- Closes the rod end of a hydraulic cylinder on a robot arm and guides its rod.
- Rod: 22 mm, hard chromed, sliding at up to 220 mm/s.
- Datum is the cylinder head's outer face. The head has a 34 mm bore, 19.5 mm deep. A rod seal of 22 x 30 x 5 lies beyond its floor and must be kept in.
- Four M6 screws pass through the head at the corners of a 44 mm square, and hold the head as well.
- A press-in wiper, 30 mm outside and 4 mm high, must sit at the outer end.
- Oil at up to 140 bar acts on the seal, which pushes outwards with about 4.6 kN.
- The head's face leaves room for 80 mm diameter.
- Paint mist outside. 150 a year.

Guiding and closing are done by one turned piece. Phosphor bronze runs well on chromed steel, so no separate bush is needed.

The bore is 22.06 mm and guides the rod over about 25 mm, longer than the rod's diameter. A 33.96 mm spigot centres it in the head. The spigot is 19.2 mm long in a 19.5 mm bore, so the gland seats on its flange only, and the 0.3 mm left over is too little for the seal to escape.

The flange is 76 x 11 mm. Its diameter just encloses the four screw heads, which sink into counterbores 6.5 mm deep. The gland's 4.6 kN is about 1.1 kN on each screw, besides the head's own load. A 30 mm recess, 4 mm deep, takes the wiper flush with the outer face. Everything except the four screw holes is turned.

CAD program (CadQuery, mm):

```python
"""Rod gland."""

import cadquery as cq

ROD_D = 22
GLAND_T = 11
GLAND_D = 76
TIE = 22
CLEARANCE = {3: 3.4, 4: 4.5, 5: 5.5, 6: 6.6, 8: 9, 10: 11, 12: 13.5}
COUNTERBORE = {4: 8, 5: 9, 6: 11, 8: 14.5, 10: 17.5, 12: 20}

GLAND_SPIGOT = (34, 19.5)
WIPER = (30, 4)
GLAND_END = 0.3 - GLAND_SPIGOT[1]  # it seats on its flange only
GLAND_PROFILE = [
    (ROD_D + 1, GLAND_END), (GLAND_SPIGOT[0] - 1, GLAND_END), (GLAND_SPIGOT[0] - 0.04, GLAND_END + 0.5), (GLAND_SPIGOT[0] - 0.04, 0), (GLAND_D, 0), (GLAND_D, GLAND_T - 1), (GLAND_D - 2, GLAND_T),
    (WIPER[0] + 1, GLAND_T), (WIPER[0], GLAND_T - 0.5), (WIPER[0], GLAND_T - WIPER[1]), (ROD_D + 1, GLAND_T - WIPER[1]), (ROD_D + 0.06, GLAND_T - WIPER[1] - 0.5), (ROD_D + 0.06, GLAND_END + 0.5),
]

result = (
    cq.Workplane("XZ")
    .polyline([(d / 2, z) for d, z in GLAND_PROFILE])
    .close()
    .revolve(360, (0, 0), (0, 1))
    .copyWorkplane(cq.Workplane("XY", origin=(0, 0, GLAND_T)))
    .rarray(2 * TIE, 2 * TIE, 2, 2)
    .cboreHole(CLEARANCE[6], COUNTERBORE[6], 6.5)
)
```
